- Closes the switch pocket in a walking robot's foot, keeps the switch from sliding out and keeps sand from getting in.
- Heights from the sole's tip, x outward. The pocket's mouth is in a flat face at x = 11.5, 20 mm wide between two ribs and reaching from a deck at 24 to a roof at 44.
- Mouth: 12.6 mm wide from 25 to 30, then 5.7 mm wide up to 41.9, with a groove for the switch's posts in one side.
- A 3 mm slot in the roof runs from the mouth inward to x = 5.8. Two leads leave through it at x = 7.3 and are sealed there with silicone.
- The switch's outer end is at x = 9.45.
- Pilots for 2.2 mm thread-forming screws: 34 up, 7.2 mm to each side.
- The switch pushes with under 1 N; stones knock the outside.
- It comes off for repairs. Quantity: 30 a year.

Sand enters through any straight gap, so the cover laps the mouth instead of only filling it. It is a 1.6 mm plate, 19.4 mm wide, that runs from just above the deck to over the roof. There a lip covers the outer part of the slot and leaves an opening round the leads for the silicone.

A spigot with the mouth's outline but for the groove, 0.2 mm smaller all round, locates the cover. It reaches in to x = 9.65, 0.2 mm from the switch, so the switch can't slide out and isn't squeezed.

The screws pass 2.4 mm holes and form their thread in the foot. A 2 mm rib down the middle stiffens the plate against stones; it widens toward the deck.

Lip and spigot point inward and the rib outward, so a plain two-part mould could make the cover too, but 30 a year don't pay for one. Powder printing in PA12 makes it in one piece and without a mould.

The model, in CadQuery:

```python
"""Foot cover. Laps the pocket's mouth all round and the roof's slot from above; its spigot keeps the switch home. Silicone seals the leads' hole."""

import cadquery as cq

SHIN = 174
TAPPING_CLEAR = 2.4
SHIN_PLATE_L = 150
FOOT_DECK = SHIN - SHIN_PLATE_L
FOOT_TOP = 44
TONGUE_W = 23
RIB_T = 2
STEM_TOP = 27.7
SWITCH_SIZE = (13.3, 5.3, 10)
SWITCH_PIN_H = 3.5
SWITCH_PIN_OFF = 2.8
SWITCH_GAP = 0.3
SWITCH_LOW = STEM_TOP + SWITCH_GAP + SWITCH_PIN_H
CHAMBER_W = 12.6
CHAMBER_LOW = 25
CHAMBER_TOP = 30
PRINT_PLAY = 0.2
HATCH_W, HATCH_T, HATCH_RIB_FOOT = 19.4, 1.6, 17  # the switch's cover and its middle rib
HATCH_SCREWS = [(y, 34) for y in (7.2, -7.2)]


def switch_pocket(shrink=0):
    """The section of the foot's pocket: a chamber for the stem of the plunger that works the switch, with its clip, and the switch's slot above it."""
    pocket = cq.Sketch()
    for width, top in ((CHAMBER_W, CHAMBER_TOP), (SWITCH_SIZE[1] + 2 * PRINT_PLAY, SWITCH_LOW + SWITCH_SIZE[2] + 2 * PRINT_PLAY)):
        pocket = (
            pocket.push([(0, (CHAMBER_LOW + top) / 2)])
            .rect(width - 2 * shrink, top - CHAMBER_LOW - 2 * shrink)
            .reset()
        )
    return pocket.clean()


spigot = switch_pocket(PRINT_PLAY)
face, nose, low = TONGUE_W / 2, SWITCH_PIN_OFF + SWITCH_SIZE[0] / 2 + PRINT_PLAY, FOOT_DECK + PRINT_PLAY
cover = (
    cq.Workplane("XZ")
    .polyline([(face, low), (face + HATCH_T, low), (face + HATCH_T, FOOT_TOP + HATCH_T), (nose, FOOT_TOP + HATCH_T), (nose, FOOT_TOP), (face, FOOT_TOP)])
    .close()
    .extrude(HATCH_W / 2, both=True)
    .edges("|Y").edges(">Z").edges(">X")
    .fillet(HATCH_T)
)
cover = cover.union(cq.Workplane("YZ", origin=(face, 0, 0)).placeSketch(spigot).extrude(nose - face))

# middle rib
rib = (
    cq.Workplane("XZ")
    .polyline([(face, low), (HATCH_RIB_FOOT, low), (HATCH_RIB_FOOT, low + 1), (face + 1, FOOT_TOP), (face, FOOT_TOP)])
    .close()
    .extrude(RIB_T / 2, both=True)
)
screws = (
    cq.Workplane("YZ", origin=(face, 0, 0))
    .pushPoints(HATCH_SCREWS)
    .circle(TAPPING_CLEAR / 2)
    .extrude(HATCH_T)
)

result = cover.union(rib).cut(screws)
```
